On a robot's forearm, a 50 x 50 mm tube, stands an open plug box 70 mm long and 46 wide. This part is its lid, and it should also shield the box's sides from knocks and rain. The lid's inner face rests on four bosses 31 mm above the tube, which take 2.9 mm tapping screws at the corners of a 50 x 36 mm rectangle centred on the box. A foam gasket lies between. Screw heads 9.5 mm across stand on both sides of the tube, 13 and 35 mm from the box's rear end, 14 mm above and below the tube's middle; they stay in when the lid comes off. A camera bracket begins 72 mm from that rear end. Its camera hangs over the whole box: aimed at the gripper, its case comes down to 112 mm above the tube, and its lead hangs loose in between. We build 30 robots a year.

The lid has to come off straight upward with the tube's screws still in place, and that gives it its shape: a channel, 51 mm wide inside and 70 long, whose skirts straddle the box and most of the tube's depth. Each skirt has two slots 11 mm wide, open at the lower edge, that slide over the 9.5 mm heads. One slot passes both the upper and the lower head. The skirts clear the bosses after 76 mm of lift, and the camera leaves 78 mm, so the lid then goes out sideways, with the camera's lead held aside.

The skirts have 0.5 mm of play on each side of the tube. A print can come out 0.3 mm narrow and the tube's paint adds some 0.2 mm, so in a channel of just 50 mm the skirts would be forced apart and scrape the paint. At 51 mm, 0.5 mm of play in all is left even then.

I print it in PA12 powder with 2.5 mm walls. The slots leave two narrow tongues on each skirt, and nylon gives when it is knocked where thin sheet would stay bent. Thirty a year wouldn't pay for a mould.

The top is flat, so it presses the gasket evenly, and four 3.4 mm holes match the bosses. The length stops 2 mm short of the camera bracket. The long edges are rounded, 2 mm inside.

The part in build123d (millimetres):

```python
"""Forearm hood. X runs forward along the tube from the elbow's axis, and the box's rear end lies at x = 98; y = 0 is the tube's middle, and the lid's top faces -y."""

import math
from build123d import *

ARM_W = 50
FORE_H = 50
FORE_START = 100
PLUG_SCREWS = [(x, y) for x in (11, 33) for y in (-14, 14)]
HOOD_X = (98, 168)
HOOD_RISE = 56
HOOD_PLAY = 0.5  # on each side of the tube, for a narrow print and the tube's paint
FORE_SCREWS = [(FORE_START + x, y) for x, y in PLUG_SCREWS]
PLUG_BOX_WALL = 2.5
HOOD_SCREWS = [(x, y) for x in (-25, 25) for y in (-18, 18)]
CLEAR = {3: 3.4, 4: 4.5, 5: 5.5, 6: 6.6, 8: 9, 10: 11}
Y = Vector(0, 1, 0)
Z = Vector(0, 0, 1)


def chamfered(outline):
    """A turned outline (r, z) whose corners (r, z, c) are broken by c."""
    points = []
    for before, corner, after in zip(outline[-1:] + outline[:-1], outline, outline[1:] + outline[:1]):
        here = Vector(*corner[:2])
        ends = [here + (Vector(*p[:2]) - here).normalized() * corner[2] for p in (before, after)] if len(corner) > 2 else [here]
        points += [(p.X, p.Y) for p in ends]
    return points


def turned(outline, mode=Mode.ADD):
    with BuildSketch(Plane.XZ, mode=Mode.PRIVATE) as section:
        Polygon(*chamfered(outline), align=None)
    revolve(section.sketch, Axis.Z, mode=mode)


def contour(corners):
    """A flat face from corners (x, y), or (x, y, radius) where they are rounded."""
    runs = []
    for before, corner, after in zip(corners[-1:] + corners[:-1], corners, corners[1:] + corners[:1]):
        here = Vector(*corner[:2])
        if len(corner) == 2 or not corner[2]:
            runs.append([here])
            continue
        u, v = ((Vector(*p[:2]) - here).normalized() for p in (before, after))
        half = math.radians(u.get_angle(v)) / 2
        reach = corner[2] / math.tan(half)
        runs.append([here + u * reach, here + (u + v).normalized() * corner[2] * (1 / math.sin(half) - 1), here + v * reach])
    edges = []
    for run, following in zip(runs, runs[1:] + runs[:1]):
        edges += [Edge.make_three_point_arc(*run)] if len(run) == 3 else []
        edges += [Edge.make_line(run[-1], following[0])] if (run[-1] - following[0]).length > 1e-6 else []
    face = Face(Wire(edges))
    return face if face.normal_at().Z > 0 else -face


def tangents(circles, offset=0):
    """For circles (x, y, r), listed anticlockwise: the outward normal and the two ends of each straight run round them."""
    runs = []
    for a, b in zip(circles, circles[1:] + circles[:1]):
        span = Vector(b[0] - a[0], b[1] - a[1])
        normal = span.normalized().rotate(Axis.Z, -math.degrees(math.acos((a[2] - b[2]) / span.length)))
        runs.append((normal, Vector(*a[:2]) + normal * (a[2] + offset), Vector(*b[:2]) + normal * (b[2] + offset)))
    return runs


def belted(circles, offset=0):
    """The face inside a band drawn tight round the circles."""
    runs, edges = tangents(circles, offset), []
    for (_, start, end), following in zip(runs, runs[1:] + runs[:1]):
        edges += [Edge.make_line(start, end), Edge.make_tangent_arc(end, end - start, following[1])]
    return Face(Wire(edges))


def folded(path, thickness, radius):
    """The section of a wall that follows path and lies to the left of it; radius is that of its inner corners."""
    points = [Vector(*p) for p in path]
    lefts = [(b - a).normalized().rotate(Axis.Z, 90) for a, b in zip(points, points[1:])]
    near, far = [], []
    for point, a, b in zip(points, lefts[:1] + lefts, lefts + lefts[-1:]):
        across, turn = point + (a + b) * (thickness / (1 + a.dot(b))), a.cross(b).Z
        radii = (0, 0) if abs(turn) < 1e-9 else (radius + thickness, radius) if turn > 0 else (radius, radius + thickness)
        near.append((point.X, point.Y, radii[0]))
        far.append((across.X, across.Y, radii[1]))
    return contour(near + far[::-1])


def prism(face, start, end, plane=Plane.XY, mode=Mode.ADD):
    with BuildSketch(plane.offset(start), mode=Mode.PRIVATE) as sketch:
        add(face)
    extrude(sketch.sketch, end - start, dir=plane.z_dir, mode=mode)


def oblong(d, centre, way, ends):
    """A slot about centre, whose round ends lie so far along way."""
    return belted([(*tuple(Vector(centre) + Vector(way).normalized() * end)[:2], d / 2) for end in ends])


def at(point, way=Z, x=None):
    """A place whose z axis points along way."""
    return Location(Plane(point, x_dir=x, z_dir=way))


def sunk(points, way, outline):
    with BuildPart(mode=Mode.PRIVATE) as tool:
        turned(outline)
    with Locations(*[at(point, way) for point in points]):
        add(tool.part, mode=Mode.SUBTRACT)


def drilled(points, way, d, depth, lead=0, head=None):
    """Holes into a face that looks along way, with a lead-in or countersink, or a counterbore (diameter, depth)."""
    mouth = [(head[0] / 2, 0), (head[0] / 2, -head[1]), (d / 2, -head[1])] if head else [(d / 2 + lead, 0), (d / 2, -lead)] if lead else [(d / 2, 0)]
    sunk(points, way, [(0, 0), *mouth, (d / 2, -depth), (0, -depth)])


def saddle(span, open_y, back_y, thickness, back_screws, size):
    """A channel that straddles a tube; its back lies at back_y."""
    half = ARM_W / 2 + HOOD_PLAY
    prism(folded([(open_y, -half), (back_y, -half), (back_y, half), (open_y, half)], thickness, 2), *span, Plane.YZ)
    drilled([(x, back_y, z) for x, z in back_screws], Y, CLEAR[size], thickness)


with BuildPart() as hood:
    saddle(HOOD_X, FORE_H / 2 - 5, -HOOD_RISE, PLUG_BOX_WALL, [(sum(HOOD_X) / 2 + x, z) for x, z in HOOD_SCREWS], 3)
    for screw in FORE_SCREWS[::2]:
        prism(oblong(11, screw, Y, (0, FORE_H)), -ARM_W, ARM_W, mode=Mode.SUBTRACT)

result = hood.part
```
